- Holds 50 L of crop spray on a robot, and lifts out upward for cleaning by hand.
- Datum: the middle of its floor. x across, y along, z up.
- Room: 250 mm wide, 514 mm long, 463 mm high. Only the filler may rise above that.
- Lid: bought, with a 204 × 6 mm thread and a flat gasket on the rim. Its skirt is 19 mm deep.
- Outlet: an HDPE boss with a 24.8 mm spigot and a 52 mm flange, spin-welded on from below at x 55, y 170.
- Return jet: M16, in the +y wall at x −60, z 40. Its nut goes on from inside.
- Level sensor: M12, in the −y wall at x 6, z 28. Its nut goes on from inside too.
- Load: 50 kg of liquid that sloshes as the robot stops.
- Wet, chemical residues.
- 20 a year.

A closed body with a threaded neck, at 20 a year, suits rotation moulding. One two-part shell forms it all in HDPE, without seams to trap residue.

The outside is 246 × 508 × 458 mm, with 2 mm of play at each side, 3 mm at each end and 5 mm above. With 4.5 mm walls, 50 L stands about 426 mm deep in a 449 mm interior, which leaves air for sloshing. The 15 mm edge radii let the powder build an even wall.

Rotation moulding holds only about ±1%. The tank may so come out 513 mm long and 462.6 mm high, which still fits its room. A tank of 510 × 461 mm could reach 515 and 466 mm, which is 1 mm and 3 mm too much.

The neck's 204 mm thread may likewise come out 2 mm too wide or too narrow, and the lid has only 0.6 mm of play on it. As drawn, the lid may jam or hold poorly. The mould's neck must be a separate insert, which is recut after the first tanks until the lid fits.

- Two upright grooves in each long side, 6 mm deep, stiffen it. How far the sides bulge when full is to be tested.
- The neck is 200 mm across, with a turn and a half of thread.
- Its top is routed open to 176 mm. An arm fits through to clean the tank and hold the nuts of the jet and the level sensor, and a flat 6 mm rim remains for the gasket.
- The three ports are drilled afterwards, at 25, 16.5 and 12.5 mm.

The model, in FreeCAD:

```python
"""Tank. 50 litres, rotation-moulded with its threaded neck; the lid seals on the rim that is left round the opening."""

import math
import FreeCAD as App
import Part
from FreeCAD import Vector

TANK_W, TANK_HIGH, TANK_R, TANK_WALL = 246, 458, 15, 4.5
TANK_L = 508  # moulded 1% over size, the tank still fits its room
RIB_Y, RIB_W, RIB_DEPTH, RIB_R = 85, 24, 6, 5
NECK_D, NECK_HIGH, NECK_ROOT, NECK_R = 200, 38, 3, 6
NECK_PITCH = 6
THREAD_START = NECK_HIGH - 18
THREAD_ROOT = 4.4
THREAD_CREST = 1.4
THREAD_HIGH = 2
FILL_HOLE = 176
OUTLET_X, OUTLET_Y, OUTLET_HOLE = 55, 170, 25  # from the tank's middle
RETURN_X = -60
RETURN_Z = 40
RETURN_HOLE = 16.5
LEVEL_X, LEVEL_Z, LEVEL_HOLE = 6, 28, 12.5


def tank_body(inset=0):
    """The tank's outside with its neck shut, or with an inset the room inside it; it stands on z = 0."""
    slant = inset * math.tan(math.radians(22.5))
    floor, mouth = RIB_W / 2 + slant, RIB_W / 2 + slant + 2 * RIB_DEPTH
    side, neck = TANK_W / 2 - inset, NECK_D / 2 - inset
    length = TANK_L - 2 * inset
    body = Part.makeBox(2 * side, length, TANK_HIGH - 2 * inset, Vector(-side, -length / 2, inset))
    body = body.makeFillet(TANK_R - inset, body.Edges)

    corners = [(side - RIB_DEPTH, -floor), (side + RIB_DEPTH, -mouth), (side + RIB_DEPTH, mouth), (side - RIB_DEPTH, floor)]
    outline = Part.makePolygon([Vector(x, y, -1) for x, y in corners + corners[:1]])
    rib = Part.Face(outline).extrude(Vector(0, 0, TANK_HIGH + 2))
    rib = rib.makeFillet(max(RIB_R + inset, 1), [e for e in rib.Edges if e.BoundBox.ZLength > 1 and e.CenterOfMass.x < side])
    ribs = []
    for turn in (0, 180):
        for y in (-RIB_Y, RIB_Y):
            ribs.append(rib.translated(Vector(0, y, 0)).rotated(Vector(0, 0, 0), Vector(0, 0, 1), turn))
    body = body.cut(ribs)

    root, roof, rim = max(NECK_ROOT + inset, 1), TANK_HIGH - inset, TANK_HIGH + NECK_HIGH - inset
    top_r = NECK_R - inset
    bend = math.sqrt(0.5)
    root_start, root_end = Vector(neck + root, 0, roof), Vector(neck, 0, roof + root)
    root_mid = Vector(neck + root - root * bend, 0, roof + root - root * bend)
    top_start, top_end = Vector(neck, 0, rim - top_r), Vector(neck - top_r, 0, rim)
    top_mid = Vector(neck - top_r + top_r * bend, 0, rim - top_r + top_r * bend)
    foot = [Vector(0, 0, rim), Vector(0, 0, roof - 1), Vector(neck + root + 1, 0, roof - 1), Vector(neck + root + 1, 0, roof)]
    section = Part.Wire([
        *Part.makePolygon([top_end, *foot, root_start]).Edges,
        Part.Arc(root_start, root_mid, root_end).toShape(),
        Part.LineSegment(root_end, top_start).toShape(),
        Part.Arc(top_start, top_mid, top_end).toShape(),
    ])
    neck_solid = Part.Face(section).revolve(Vector(0, 0, 0), Vector(0, 0, 1), 360)
    return body.fuse(neck_solid).removeSplitter()


TANK_PORTS = [((OUTLET_X, OUTLET_Y, 0), (0, 0, -1), OUTLET_HOLE), ((RETURN_X, TANK_L / 2, RETURN_Z), (0, 1, 0), RETURN_HOLE), ((LEVEL_X, -TANK_L / 2, LEVEL_Z), (0, -1, 0), LEVEL_HOLE)]


def neck_thread(half_turn, play=0):
    """One half turn of the neck's thread, counted from its start; z = 0 is the tank's top."""
    start = THREAD_START + half_turn * NECK_PITCH / 2
    # the flanks run on 1 mm into the neck
    slope = (THREAD_ROOT - THREAD_CREST) / 2 / THREAD_HIGH
    half = [(NECK_D / 2 - 1, THREAD_ROOT / 2 + play + (1 + play) * slope), (NECK_D / 2 + THREAD_HIGH + play, THREAD_CREST / 2 + play)]
    points = [Vector(r, 0, -z) for r, z in half] + [Vector(r, 0, z) for r, z in reversed(half)]
    profile = Part.makePolygon(points + points[:1])
    helix = Part.makeHelix(NECK_PITCH, NECK_PITCH / 2, NECK_D / 2)
    thread = Part.Wire(helix.Edges).makePipeShell([profile], True, True)
    thread.rotate(Vector(0, 0, 0), Vector(0, 0, 1), 180 * (half_turn % 2))
    return thread.translated(Vector(0, 0, start))


def tank_moulding():
    moulding = tank_body()
    for half_turn in range(3):
        moulding = moulding.fuse(neck_thread(half_turn).translated(Vector(0, 0, TANK_HIGH)))
    return moulding


part = tank_moulding().cut(tank_body(TANK_WALL))
for mouth, out, d in [*TANK_PORTS, ((0, 0, TANK_HIGH + NECK_HIGH), (0, 0, 1), FILL_HOLE)]:
    part = part.cut(Part.makeCylinder(d / 2, 2 * TANK_WALL, Vector(*mouth), Vector(*out) * -1))

result = part
Part.show(result)
```
